- Closes the gear room on the right of a robot's wrist, keeping grease in and weld spatter out.
- Datum: the wrist's machined face on the bend axis; x forward, z up, heights outward, mm.
- The face runs from x −386 to 150. It is widest near the front, ±135, and narrows to the rear.
- Ten M6 threads at (136, ±62), (55, ±126), (−90, ±121), (−225, ±115), (−367, ±55), 14 deep.
- Gears 150 across turn at x 0, −145 and −290, their end screws reaching height 51. A reducer flange 190 across sits at x 0.
- Grease is changed with the cover on. Users clip cables to it.
- The arm carries it at full reach. 1,500 a year.

It carries no drive load, only knocks, and it hangs at the arm's end: a thin shell in A356. Sand casting gives the dished shape from a simple pattern, with no core to build up.

The wall is 6 mm and the outline follows the wrist's face, 2 mm outside it, so 4 mm of the rim's width bears. Outside height is 77 mm, so the ceiling at 71 mm clears the gears' end screws by 20 mm.

Ten screws all round keep the faced rim closed, so liquid gasket is enough and no groove is needed. Each screw stands in a cast pillar, and its head is sunk 18 mm. An M6 × 70 screw then reaches 11 mm into the wrist, and nothing stands out to catch hoses.

Three M10 × 1 plug holes, two at the front and one at the rear, let new grease in and old grease out. Two M6 threads in thickened spots take the cable clips without piercing the shell.

CAD program (FreeCAD, mm):

```python
"""Bend cover. x is forward, y is the brief's z (up), and z is the height outward from the wrist's face."""

import math
import FreeCAD as App
import Part
from FreeCAD import Vector

DRAFT, STOCK = 1, 3  # pattern draft, machining stock
PITCHES = {5: 0.8, 6: 1, 8: 1.25, 10: 1.5, 12: 1.75, 16: 2, 20: 2.5}
CLEAR = {5: 5.5, 6: 6.6, 8: 9, 10: 11, 12: 13.5, 16: 17.5, 20: 22}


def both_ways(upper):
    return upper + [(u, -v, r) for u, v, r in upper[::-1]]


def corners(points, inset, z):
    """Start, middle and end of the arc at each corner (u, v, radius) of an outline, anticlockwise."""
    arcs = []
    for before, (u, v, r), after in zip(points[-1:] + points, points, points[1:] + points[:1]):
        at = Vector(u, v, z)
        a = (Vector(before[0], before[1], z) - at).normalize()
        b = (Vector(after[0], after[1], z) - at).normalize()
        half, inward = a.getAngle(b) / 2, (a + b).normalize()
        centre = at + inward * (r / math.sin(half))
        start, end = at + a * (r / math.tan(half)), at + b * (r / math.tan(half))
        scale = (r - inset) / r
        arcs.append((centre + (start - centre) * scale, centre - inward * (r - inset), centre + (end - centre) * scale))
    return arcs


def outline(points, inset, z):
    arcs, edges = corners(points, inset, z), []
    for (start, middle, end), following in zip(arcs, arcs[1:] + arcs[:1]):
        edges.append(Part.Arc(start, middle, end).toShape())
        edges.append(Part.makeLine(end, following[0]))
    return Part.Wire(edges)


def drafted(points, low, high, edge, inset=0):
    """An outline drawn up along z from the parting, with draft and rounded top edges."""
    taper = (high - low) * math.tan(math.radians(DRAFT))
    solid = Part.makeLoft([outline(points, inset, low), outline(points, inset + taper, high)], True, True)
    return solid.makeFillet(edge, [e for e in solid.Edges if e.CenterOfMass.z > high - 0.01])


def dimple(x, y, z, d, depth, corner=3):
    cone = Part.makeCone(d / 2, d / 2 + 0.15 * (depth + 10), depth + 10, Vector(x, y, z - depth))
    return cone.makeFillet(corner, [e for e in cone.Edges if abs(e.CenterOfMass.z - (z - depth)) < 0.01])


def cutters(points, z, d, depth, pitch=0, sink=(0, 0)):
    """The room of each hole; a hole with a pitch is tapped."""
    r, core, deep = d / 2, (d - pitch) / 2, depth + 3 * pitch
    sink_d, sunk = sink
    steps = [(sink_d / 2, sunk)] if sunk else []
    steps.append((r, depth))
    if pitch:
        steps.append((core, deep))
    out = []
    for x, y in points:
        top = 0.5
        for radius, bottom in steps:
            out.append(Part.makeCylinder(radius, top + bottom, Vector(x, y, z - bottom)))
            top = -bottom
        out.append(Part.makeCone(0, core, 0.6 * core, Vector(x, y, z - deep - 0.6 * core)))
    return out


BEND_SIDE = both_ways([(152, 140, 95), (-235, 128, 300), (-388, 66, 45)])
BEND_COVER_BOLTS = [(x, s * z) for x, z in ((136, 62), (55, 126), (-90, 121), (-225, 115), (-367, 55)) for s in (-1, 1)]
COVER_WALL = 6
BEND_COVER_H = 77
GREASE_PLUGS = [(5, -80), (5, 80), (-335, 0)]  # for a taper plug DIN 906 M10 x 1
COVER_TAPS = [(-247, -104), (-247, 104)]  # for the user's cable clips
COVER_RIM = Part.makeBox(560, 300, STOCK + 1, Vector(-118 - 560 / 2, -300 / 2, -STOCK - 1))


def dished_cover(shape, height, bolts, edge, plugs):
    skin = drafted(shape, -STOCK, height, edge)
    for x, y in plugs:
        skin = skin.cut(dimple(x, y, height, 18, 4, 1))
    room = drafted(shape, -STOCK, height - COVER_WALL, edge - COVER_WALL, COVER_WALL)
    for x, y in bolts:
        room = room.cut(Part.makeCone(10, 12, height + STOCK, Vector(x, y, -STOCK)))
    for x, y in plugs:
        room = room.cut(dimple(x, y, height, 26, 15))
    return skin, room


def bend_cover_casting():
    skin, room = dished_cover(BEND_SIDE, BEND_COVER_H, BEND_COVER_BOLTS, 22, GREASE_PLUGS)
    for x, y in COVER_TAPS:
        room = room.cut(dimple(x, y, BEND_COVER_H, 12, 20))
    return skin, room


holes = cutters(GREASE_PLUGS, BEND_COVER_H - 4, 10, 14, pitch=1)
holes += cutters(BEND_COVER_BOLTS, BEND_COVER_H, CLEAR[6], BEND_COVER_H + 1, sink=(12, BEND_COVER_H - 59))
holes += cutters(COVER_TAPS, BEND_COVER_H, 6, 12, pitch=PITCHES[6], sink=(7, 4))

skin, room = bend_cover_casting()
piece = skin.cut(room).cut(COVER_RIM)
for hole in holes:
    piece = piece.cut(hole)

result = piece.removeSplitter()
Part.show(result)
```
